On a display wafer, a dark layer frames the gold dies. Datum: wafer axis, notch toward -y.

- The flat face ends at a radius of 99.5 mm. The 90° notch is 1.0 mm deep.
- Dies step 5.9 x 7.2 mm in 33 columns, the middle one centred on x = 0, with a row boundary at y = -1.
- Each die shows 5.3 x 6.6 mm of gold. A 1.2 x 0.8 mm pad at the middle of its lower edge is 0.3 mm clear of the rest.
- Dies cut off by the border show too, out to a radius of 98.5 mm.
- Six fields of 17.7 x 21.6 mm stay dark, centred at (±88.5, 53), (±88.5, -55), (70.8, -76.6) and (0, -98.2).
- A soft ring presses on the border; the layer may add at most 0.05 mm there.
- The silicon must not be cut. 200 a year, with no mask set.

The frame has to be dark, thin and sharp-edged without any cut in the silicon. Polyimide film 0.025 mm thick does that and uses half the height allowed under the ring. A laser cuts it on a carrier, straight from the drawing, so no mask is needed. The carrier also holds the 0.6 mm lanes in place until the film is stuck down.

Each whole die gets two windows, one for the large electrode and one for the pad, with a 0.3 mm strip between them. The 663 whole dies make 1,326 windows. Cut-off dies are trimmed at a radius of 98.5 mm, and any scrap smaller than a pad stays closed, since it would read as a speck.

The film is 199 mm across, so round the rim it stops where the flat face does. It has a notch of its own that follows the wafer's.

The model, in CadQuery:

```python
"""Passivation. Lies on the wafer's face, z = 0, and covers the lanes, the blank fields and the border."""

import math
import cadquery as cq

WAFER_D = 200
EDGE_W = 0.5
NOTCH_DEPTH, NOTCH_R = 1, 0.9  # 90 degree vee
BORDER = 1.5  # free of dies
FACE_R = WAFER_D / 2 - BORDER
PITCH_X, PITCH_Y = 5.9, 7.2
COLUMNS, ROWS = 33, 28
GRID_Y = -1
LANE = 0.6
PAD_W, PAD_H, PAD_GAP = 1.2, 0.8, 0.3
FIELD = 3  # dies along each side of one exposure
BLANK_FIELDS = [(5, 2), (-5, 2), (5, -3), (-5, -3), (4, -4), (0, -5)]  # column and row of the unexposed fields
FILM_D = WAFER_D - 2 * EDGE_W
FILM_T = 0.025  # laminated polyimide with laser-cut windows


def notched_disc(d, depth=NOTCH_DEPTH):
    """A disc with a rounded 90 degree notch toward -y."""
    apex = depth + NOTCH_R * (math.sqrt(2) - 1)
    side = 2 * apex * math.sqrt(2)
    notch = cq.selectors.BoxSelector((-2 * apex, -d / 2 - 1, -1), (2 * apex, -d / 2 + 2 * apex, 1))
    return (
        cq.Sketch()
        .circle(d / 2)
        .push([(0, -d / 2 - apex)])
        .rect(side, side, angle=45, mode="s")
        .reset()
        .clean()
        .vertices(notch)
        .fillet(NOTCH_R)
        .reset()
        .faces()
        .val()
    )


def die_windows():
    """One die's large electrode, and the gate pad at the middle of its lower edge, which is the origin."""
    return (
        cq.Sketch()
        .push([(0, (PITCH_Y - LANE) / 2)])
        .rect(PITCH_X - LANE, PITCH_Y - LANE)
        .reset()
        .push([(0, (PAD_H + PAD_GAP) / 2)])
        .rect(PAD_W + 2 * PAD_GAP, PAD_H + PAD_GAP, mode="s")
        .reset()
        .push([(0, PAD_H / 2)])
        .rect(PAD_W, PAD_H)
        .reset()
        .faces()
        .vals()
    )


def die_places(whole):
    """Origins of the whole dies, or of those that reach the border."""
    places = [(i * PITCH_X, GRID_Y + j * PITCH_Y + LANE / 2)
              for j in range(-ROWS // 2, ROWS // 2) for i in range(-(COLUMNS // 2), COLUMNS // 2 + 1)
              if (round(i / FIELD), j // FIELD) not in BLANK_FIELDS]
    return [(x, y) for x, y in places if whole == (math.hypot(abs(x) + (PITCH_X - LANE) / 2, max(-y, y + PITCH_Y - LANE)) < FACE_R)]


def placed_windows(whole):
    """The windows of all the whole dies, or of all the partial ones."""
    die = die_windows()
    return [window.moved(cq.Location((x, y, 0))) for x, y in die_places(whole) for window in die]


def rim_windows():
    """What the border leaves of the partial dies; scraps smaller than a pad stay shut."""
    inside = cq.Face.makeFromWires(cq.Wire.makeCircle(FACE_R, cq.Vector(0, 0, 0), cq.Vector(0, 0, 1)))
    rim = cq.Compound.makeCompound(placed_windows(whole=False)).intersect(inside)
    return [window for window in rim.Faces() if window.Area() > 0.99 * PAD_W * PAD_H]


outline = notched_disc(FILM_D)
windows = placed_windows(whole=True) + rim_windows()
sheet = cq.Face.makeFromWires(outline.outerWire(), [window.outerWire() for window in windows])
film = cq.Solid.extrudeLinear(sheet, cq.Vector(0, 0, FILM_T))

result = cq.Workplane(obj=film)
```
